In a breaker's closing toggle, a pair of struts holds a cam roller's axle at a fixed distance from a pin in the latch. Each strut runs on one side of the roller.

Both pins are 12 mm in diameter and 56.6 mm apart. Between the cam's face and the next link there is a gap of 5 mm for the strut.

The struts are only ever pushed. While the breaker stands closed, the pair bears about 3 kN. The jolt at the start of a closing stroke is estimated at 6 kN. They swing on the latch's pin at each operation, with grease as the only lubrication. The distance between the pins decides how far the contacts close, so the two struts of a pair must match. 800 a year.

Each strut takes half the jolt, 3 kN. In the 5 mm gap a 4 mm plate leaves 0.5 mm on each side. At that thickness a 12 mm pin presses on its hole with 3000 / (12 × 4) = 63 MPa, which is why I choose C45 over mild steel: the holes wear more slowly.

The eyes are 22 mm across, with 5 mm of metal round each pin. Between them the strut narrows to 16 mm, where the stress is 47 MPa. Over so short a length the strut would yield before it buckled: Euler's formula gives 55 kN, or 860 MPa, but C45 yields at about 340 MPa, which is 22 kN at the waist. That is seven times the load, so the flat section is safe in compression.

Laser cutting gives the outline. It doesn't give the pin distance closely enough, and a reamer would only follow a laser-cut hole. So the laser leaves the eyes solid, and both are drilled and then reamed to 12.03 mm through the bushes of one jig, which makes any two struts a matching pair. A black finish adds no thickness in the bores, as plating would.

CAD program (CadQuery, mm):

```python
"""Toggle strut."""

from math import acos, atan2, cos, degrees, radians, sin
import cadquery as cq


def polar(r, angle):
    return cq.Vector(r * cos(radians(angle)), r * sin(radians(angle)))


def heading(v):
    return degrees(atan2(v.y, v.x))


O = cq.Vector(0, 0)
RUN = 0.06  # running play of a pin; half of it is added to the bores here
CAM = cq.Vector(170, 515)
LINK_T = 4
TOGGLE = CAM + polar(82, 261)
HATCHET = CAM + cq.Vector(-88, -30)
HATCHET_ARM = polar(35.5, -46)
HATCHET_PIN = HATCHET + HATCHET_ARM
TOGGLE_PIN_D = 12
TOGGLE_EYE_R = 11
STRUT_WAIST = 16

reach = TOGGLE - HATCHET_PIN
way = heading(reach)
spread = degrees(acos((TOGGLE_EYE_R - STRUT_WAIST / 2) / (reach.Length / 2)))

# The eyes' tangents to the waist circle meet in a shallow corner on each side
waist = polar(STRUT_WAIST / 2 / sin(radians(spread)), way + 90)
upper = reach * 0.5 + waist
lower = reach * 0.5 - waist

start = polar(TOGGLE_EYE_R, way + spread)
far = reach + polar(TOGGLE_EYE_R, way + 180 + spread)

result = (
    cq.Workplane("YZ")
    .moveTo(start.x, start.y)
    .threePointArc(polar(TOGGLE_EYE_R, way + 180), polar(TOGGLE_EYE_R, way - spread))
    .lineTo(lower.x, lower.y)
    .lineTo(far.x, far.y)
    .threePointArc(
        reach + polar(TOGGLE_EYE_R, way),
        reach + polar(TOGGLE_EYE_R, way + 180 - spread),
    )
    .lineTo(upper.x, upper.y)
    .close()
    .pushPoints([O, reach])
    .circle((TOGGLE_PIN_D + RUN / 2) / 2)
    .extrude(LINK_T)
)
```
